A 180 kg remote-controlled mower will run into trees and posts at up to 3 km/h. It needs a front bumper that a fitter can replace.

Datum: the end faces of the two chassis rails, the machine's middle, and the middle height of the bolts.

- Each rail end has two tapped M8 holes, 290 mm from the middle, 14 mm above and below the datum.
- Between the rails a strong crossmember stands 3 mm behind the datum face, from 17 mm below to 43 mm above it.
- The tracks' outer edges are 458 mm from the middle, and their fronts 41 mm behind the datum. The bumper should fend off obstacles ahead of them.
- Nothing may stand out more than 479 mm to a side.
- It is coated steelwork in wet grass. 300 a year.

I bend one S235 tube, 60 x 20 x 3 mm, the flat way, so that a 100 mm radius is easy on it. The tall face meets the obstacle. The middle is straight. Both ends sweep back by 33 degrees and reach 451 mm to each side, so they turn posts away from all but about the outer 7 mm of each track. That misses the brief. Both bends must move 15 mm outwards, with `BUMPER_HALF` at 335: the ends then reach 451 + 15 = 466 mm, within the 479 mm allowed, and at the tracks' outer edges the front face lies 39 mm behind the datum, still ahead of the tracks at 41 mm.

A hit in the middle bends the tube between its bolts, 580 mm apart. It yields at about 4 x 235 x 2,630 / 580 = 4.3 kN, after 3.1 mm. By then it rests on the crossmember 3 mm behind. A full-speed hit carries 0.5 x 180 x 0.85² = 65 J, so dents are likely, and the bumper is bolted for that reason.

Bolts pulled tight on a thin tube would crush it. The front wall therefore has 9 mm holes and the rear wall 14 mm ones. Through these, sleeves can carry the clamping force from the front wall to the rail. The holes are drilled after bending, in a jig.

The model, in OpenSCAD:

```openscad
// Bumper. x points forward, and x = 0 is the middle of the tube's 20 mm depth, 10 mm ahead of the rails' end faces.

$fn = 96;
eps = 0.01;

CLEAR_8 = 9;  // clearance hole
SIDE_Y = 310;
RAIL_W = 40;
BUMPER = [20, 60, 3, 4.5];  // wide, high, wall, corner
BUMPER_PITCH = 28;
BUMPER_HALF = 320;
BUMPER_R = 100;
BUMPER_SWEEP = 33;
BUMPER_WING = 85;
BUMPER_BOLT_Y = SIDE_Y - RAIL_W / 2;
CRUSH_HOLE = 14;

module rounded_rectangle(wide, high, corner) {
    offset(r = corner)
        square([wide - 2 * corner, high - 2 * corner], center = true);
}

module tube_section(wide, high, wall, corner) {
    difference() {
        rounded_rectangle(wide, high, corner);
        rounded_rectangle(wide - 2 * wall, high - 2 * wall, corner - wall);
    }
}

module bumper_section() {
    tube_section(BUMPER[0], BUMPER[1], BUMPER[2], BUMPER[3]);
}

// The bend and the straight wing beyond it, at the +y end
module bumper_end() {
    translate([-BUMPER_R, BUMPER_HALF, 0]) {
        rotate_extrude(angle = BUMPER_SWEEP, $fn = 360)
            translate([BUMPER_R, 0])
                bumper_section();
        rotate([0, 0, BUMPER_SWEEP])
            translate([BUMPER_R, -eps, 0])
                rotate([-90, 0, 0])
                    linear_extrude(BUMPER_WING + eps)
                        bumper_section();
    }
}

module bumper() {
    difference() {
        union() {
            rotate([90, 0, 0])
                linear_extrude(2 * (BUMPER_HALF + eps), center = true)
                    bumper_section();
            for (side = [0, 1])
                mirror([0, side, 0])
                    bumper_end();
        }
        for (y = [-BUMPER_BOLT_Y, BUMPER_BOLT_Y], z = [-BUMPER_PITCH / 2, BUMPER_PITCH / 2])
            translate([0, y, z]) {
                // Bolt hole through both walls
                rotate([0, 90, 0])
                    cylinder(d = CLEAR_8, h = 2 * BUMPER[0], center = true);
                // Crush tube hole through the rear wall
                rotate([0, -90, 0])
                    cylinder(d = CRUSH_HOLE, h = BUMPER[0]);
            }
    }
}

bumper();
```
